- Straps a position sensor to a round cylinder tube. Slack, it must slide and turn; tight, it must hold. It has to go on and off a finished cylinder.
- Datum: the tube's surface, 72 mm diameter; heights run outward.
- The sensor's lug stands between the band's ends: 6 mm wide at the top, narrowing by 0.5 mm a side below. Its side recesses are 9.3 mm long, under a roof at 10.6 mm.
- An M3 screw crosses the lug at 7.3 mm height and pulls the ends together.
- A stiff plate is joined to the outside of each end.
- Band tension: about 30 N, estimated.
- Oily factory air; no copper-based metal.
- 12,000 a year, two per cylinder.

Stainless 304 strip, 0.3 mm thick, is springy enough to open round the tube and needs no coating. It is pierced, sheared, bent and rolled in press tools, which suits 12,000 a year.

The strip is 9 mm wide to fit the 9.3 mm recess. At 30 N it carries 30 / (9 × 0.3) = 11 MPa.

It is rolled to 35.96 mm inside radius, 0.04 mm under the tube's, so it already lies close before the screw is tightened. Two ears stand up beside the lug, 6 mm apart and up to 10.3 mm high, just under the roof. The screw draws them into the lug's narrower part, which takes up 1 mm of band length in all.

The 3.4 mm holes leave the M3 screw free as the ears tilt. The bends at their feet have a 0.8 mm inside radius.

The model, in FreeCAD:

```python
"""Band. x is the tube's axis; the ears point along z."""

import FreeCAD as App
import Part
from FreeCAD import Vector
from math import acos, atan2, cos, degrees, hypot, radians, sin

BODY_D = 72
LUG_W = 6
SCREW_Z, SCREW_HOLE = 7.3, 3.4
BAND_W, BAND_T, BAND_BEND, BAND_GRIP = 9, 0.3, 0.8, 0.04  # the band is short by its grip on the tube
EAR_Z, EAR_TOP = 1.5, 10.3  # above the tube
BAND_R = BODY_D / 2 - BAND_GRIP
BEND_Y, BEND_Z = LUG_W / 2 + BAND_T + BAND_BEND, BODY_D / 2 + EAR_Z
LEAVE = degrees(atan2(BEND_Y, BEND_Z) + acos((BAND_R + BAND_T + BAND_BEND) / hypot(BEND_Y, BEND_Z)))  # where the band leaves the tube


def direction(side, angle):
    """Unit vector at an angle from z, towards +y or -y."""
    return Vector(0, side * sin(radians(angle)), cos(radians(angle)))


def half(lift, side):
    """Points of one half, from the top of its ear to the tube."""
    out = direction(side, LEAVE)
    centre = Vector(0, side * BEND_Y, BEND_Z)
    bend_r = BAND_BEND + BAND_T - lift
    return (
        Vector(0, side * (LUG_W / 2 + lift), BODY_D / 2 + EAR_TOP),
        Vector(0, side * (LUG_W / 2 + lift), BEND_Z),
        centre - direction(side, (90 + LEAVE) / 2) * bend_r,
        centre - out * bend_r,
        out * (BAND_R + lift),
    )


edges = []
for lift, side in ((0, 1), (BAND_T, -1)):  # inner face, then back along the outer face
    top, foot, mid, end, tube = half(lift, side)
    top2, foot2, mid2, end2, tube2 = half(lift, -side)
    next_top = half(BAND_T - lift, -side)[0]
    edges += [
        Part.LineSegment(top, foot).toShape(),
        Part.Arc(foot, mid, end).toShape(),
        Part.LineSegment(end, tube).toShape(),
        Part.Arc(tube, Vector(0, 0, -BAND_R - lift), tube2).toShape(),
        Part.LineSegment(tube2, end2).toShape(),
        Part.Arc(end2, mid2, foot2).toShape(),
        Part.LineSegment(foot2, top2).toShape(),
        Part.LineSegment(top2, next_top).toShape(),
    ]

profile = Part.Face(Part.Wire(edges))
profile.translate(Vector(-BAND_W / 2, 0, 0))
band = profile.extrude(Vector(BAND_W, 0, 0))

hole = Part.makeCylinder(SCREW_HOLE / 2, 2 * LUG_W, Vector(0, -LUG_W, BODY_D / 2 + SCREW_Z), Vector(0, 1, 0))
result = band.cut(hole)
Part.show(result)
```
